An air hose runs along the top of a robot's arm through a steel sleeve. This part holds the sleeve on the arm, and also keeps a thin cable from straying backward, where the raised arm would nip it.

From the arm's pivot: x forward, y to the side, z up.
- The arm's top edge is flat at z 28, from y 33 to 48, with M3 threads, 6 deep, at x 46 and 104, y 38.5.
- The sleeve is stainless, 48 long and 27 over its end beads. It is centred on x 75, y 38.5, with its axis at z 44.5, and is welded on.
- The cable, 4 mm thick, comes down between the arm side and a camera housing whose side is at y 14. It must stay in front of x 46.
- Allow 50 N from the hose and 10 N from the cable.
- Sewage; 40 a year.

The sleeve's beads reach down to z 31 and the arm's edge is at z 28, so a flat 3 mm plate fills the space exactly. It is laser-cut from 304 stainless, which can be welded to the sleeve and needs no coating.

The plate is 69 long and 11 wide with round ends. Its two M3 screws are countersunk and sit beyond the sleeve's ends, so a key reaches them after welding.

The cable is kept by a finger cut in one with the plate, 4 mm wide, between x 42.5 and 46.5. It reaches inward to y 14.5 and leaves 0.5 mm to the camera housing, too little for a 4 mm cable to slip through. The finger hangs 18.5 mm beyond the arm. With 10 N at its tip, even across its thin side, the stress is 10 x 18.5 / (4 x 3² / 6) = 31 MPa, so it doesn't bend in use.

CAD program (build123d, mm):

```python
"""Guide foot."""

from build123d import *

ARM_R = 28
LEAD_FINGER = (42.5, 46.5)
GUIDE_X = 75
GUIDE_L = 48
GUIDE_Y = 38.5
FOOT_T = 3
CAN_TAIL_Y = 14
METRIC = {1.6: (0.35, 1.8, 3, 1.5), 2: (0.4, 2.4, 3.8, 1.5), 2.5: (0.45, 2.9, 4.5, 2), 3: (0.5, 3.4, 5.5, 2.5),
          4: (0.7, 4.5, 7, 3), 5: (0.8, 5.5, 8.5, 4), 6: (1, 6.6, 10, 5), 8: (1.25, 9, 13, 6)}
X = Vector(1, 0, 0)
Z = Vector(0, 0, 1)
HOLE_TABLE = []  # each hole as it is cut: place, steps, pitch, fits


def facing(way, *points):
    """Places whose z points out of the work along way."""
    return [Plane(p, x_dir=Z if abs(way.X) > 0.9 else X, z_dir=way).location for p in points]


SIDES = (-1, 1)
GUIDE_SCREWS = facing(Z, *[(GUIDE_X + s * (GUIDE_L / 2 + 5), GUIDE_Y, ARM_R) for s in SIDES])


def at_z(z):
    return Plane.XY.offset(z)


def rect(a0, a1, b0, b1, radius=0, mode=Mode.ADD):
    with Locations(((a0 + a1) / 2, (b0 + b1) / 2)):
        if radius:
            RectangleRounded(a1 - a0, b1 - b0, radius, mode=mode)
        else:
            Rectangle(a1 - a0, b1 - b0, mode=mode)


def oval(a0, a1, b, radius, mode=Mode.ADD):
    with Locations(((a0 + a1) / 2, b)):
        SlotCenterToCenter(a1 - a0, 2 * radius, mode=mode)


def chamfered(corners):
    """The points of an outline whose corners are (a, b) or (a, b, chamfer)."""
    points = []
    for k, corner in enumerate(corners):
        here = Vector(corner[:2])
        if len(corner) == 2:
            points.append(here)
        else:
            points += [here + (Vector(other[:2]) - here).normalized() * corner[2] for other in (corners[k - 1], corners[(k + 1) % len(corners)])]
    return [(p.X, p.Y) for p in points]


def outline(*corners, mode=Mode.ADD):
    Polygon(*chamfered(corners), align=None, mode=mode)


def half_section(corners):
    with BuildSketch(Plane.XZ) as section:
        outline(*[(c[0] / 2, *c[1:]) for c in corners])
    return section.sketch


def holes(places, *steps, pitch=None, fits=()):
    """Cuts a hole of (diameter, depth) steps at each place. With a pitch its first step is a thread; the diameters in fits are H7."""
    corners = [(0, -steps[0][1]), *[(d, -depth) for d, depth in steps]] + [(0, -steps[-1][1])] * bool(steps[-1][0])
    cutter = Solid.revolve(half_section(corners).face(), 360, Axis.Z)
    with Locations(*places):
        add(cutter, mode=Mode.SUBTRACT)
    HOLE_TABLE.extend((place, steps, pitch, fits) for place in places)


def countersunk(places, d, grip):
    clear, head = METRIC[d][1], 2.24 * d
    holes(places, (head, -grip), (clear, (head - clear) / 2 - grip), (clear, 0))


with BuildPart() as foot:  # its finger keeps the thin cable forward, beside the camera housing
    with BuildSketch(at_z(ARM_R)):
        oval(*[p.position.X for p in GUIDE_SCREWS], GUIDE_Y, 5.5)
        rect(*LEAD_FINGER, CAN_TAIL_Y + 0.5, GUIDE_Y, 1.5)
    extrude(amount=FOOT_T)
    countersunk(GUIDE_SCREWS, 3, FOOT_T)

result = foot.part
```
